- The hood over a flail rotor has an opening for changing blades. This part is the rim of its removable lid, which lies on the hood and holds the lid's raised pan.
- Datum: the middle of the opening.
- Hood: steel, flat for 187 mm fore and aft; opening 730 x 116 mm.
- Threads in the hood: six M6, at 0 and 376 mm to either side, 81 mm ahead and behind. Screw heads are 10 mm across.
- Pan: a folded steel box, open below, 756 x 138 mm outside with 2 mm walls. It stands on the rim and is joined to it all round.
- Load: grass and small stones thrown up from below at up to 46.5 m/s; vibration.
- Outdoors. 300 a year.

The rim must reach past the screws without climbing onto the hood's bends. At 184 mm it stays on the 187 mm flat and leaves 11 mm from each screw's centre to the edge. Lengthwise 810 mm gives 29 mm beyond the end screws.

Its window repeats the hood's 730 x 116 mm. The pan's walls then stand about 10 mm outside the window, on solid sheet that can be welded, and 7 mm clear of the screw heads.

I use 2 mm DC01, the pan's own thickness, so both take the same weld heat. A flat ring this thin would bow between screws 376 mm apart, but the pan's upright walls stiffen it. It needs one laser cut and no folds. The 6.6 mm holes let it settle over six threads in a welded hood. Whether the finished lid stops every stone is to be tested.

CAD program (OpenSCAD, mm):

```openscad
// Hatch frame.

$fn = 96;

CLEAR_M6 = 6.6;  // ISO 273
HATCH_FRAME = [810, 184];
HATCH_OPENING = [730, 116];
HATCH_T = 2;
HATCH_SCREWS = [for (x = [-376, 0, 376], y = [-81, 81]) [x, y]];

module rounded_rectangle(size, r) {
    offset(r = r)
        square([size[0] - 2 * r, size[1] - 2 * r], center = true);
}

linear_extrude(height = HATCH_T)
    difference() {
        rounded_rectangle(HATCH_FRAME, 14);
        rounded_rectangle(HATCH_OPENING, 15);
        for (p = HATCH_SCREWS)
            translate(p)
                circle(d = CLEAR_M6);
    }
```
